A sleeved lead passes through the wall of a motorcycle air cleaner, and the passage needs closing against dust and chafing. With the wall's mid-plane as datum, the lead is stiff for 2.8 mm to each side. There it is a flat oval, 6.2 × 3.4 mm, in a shrink sleeve that your part must also keep from creeping back.

The wall is 1.5 to 2 mm thick. Its opening is a notch that measures 8.0 × 6.4 mm once the lid is shut. The part slides onto the lead before the connector is fitted, then drops into the notch from the open side.

Oil mist, damp, vibration and −10 to 60 °C are normal. Each unit takes one; 10,000 a year.

Dropping into a notch calls for a waist between two flanges. NBR stands the oil mist and is soft enough to seal by squeeze.

The waist is 8.2 × 6.6 mm, 0.2 mm larger than the closed notch each way, so the lid compresses it. Its corners are rounded at only 0.2 mm, so that they fill a square-cornered notch too. At 1.1 mm, half the flanges' radius, each would leave a gap of 0.3 mm that lets dust by. The oval hole is 5.9 × 3.1 mm, 0.3 mm under the lead's section, and that grip holds the sleeve.

The flanges measure 10.4 × 8.4 mm and overlap the wall by about 1 mm all round. They are 1.3 mm thick, with rounded edges. The gap between them is 2.2 mm, so the thickest wall still drops in. On a 1.5 mm wall the part can slide 0.7 mm, which I accept because the squeeze does the sealing.

The whole length is 4.8 mm, within the lead's stiff 5.6 mm. It is moulded round a mandrel that forms the hole.

The model, in build123d:

```python
"""Grommet. z = 0 is the outer face of one flange; the wall's mid-plane is at z = 2.4."""

from build123d import *

GROMMET_FLANGE = (10.4, 8.4)
GROMMET_WAIST = (8.2, 6.6)
GROMMET_WAIST_R = 0.2  # fills the notch's square corners
GROMMET_L, GROMMET_FLANGE_T, GROMMET_R, GROMMET_HOLE = 4.8, 1.3, 2.2, (5.9, 3.1)  # the hole grips the sleeve


def level(z, x=0):
    return Plane(origin=(x, 0, z))


with BuildPart() as grommet:
    with BuildSketch(level(0), level(GROMMET_L - GROMMET_FLANGE_T)):
        RectangleRounded(*GROMMET_FLANGE, GROMMET_R)
    extrude(amount=GROMMET_FLANGE_T)
    fillet(grommet.edges().filter_by(Plane.XY), 0.45)
    with BuildSketch():
        RectangleRounded(*GROMMET_WAIST, GROMMET_WAIST_R)
    extrude(amount=GROMMET_L)
    with BuildSketch():
        SlotOverall(*GROMMET_HOLE)
    extrude(amount=GROMMET_L, mode=Mode.SUBTRACT)

result = grommet.part
```
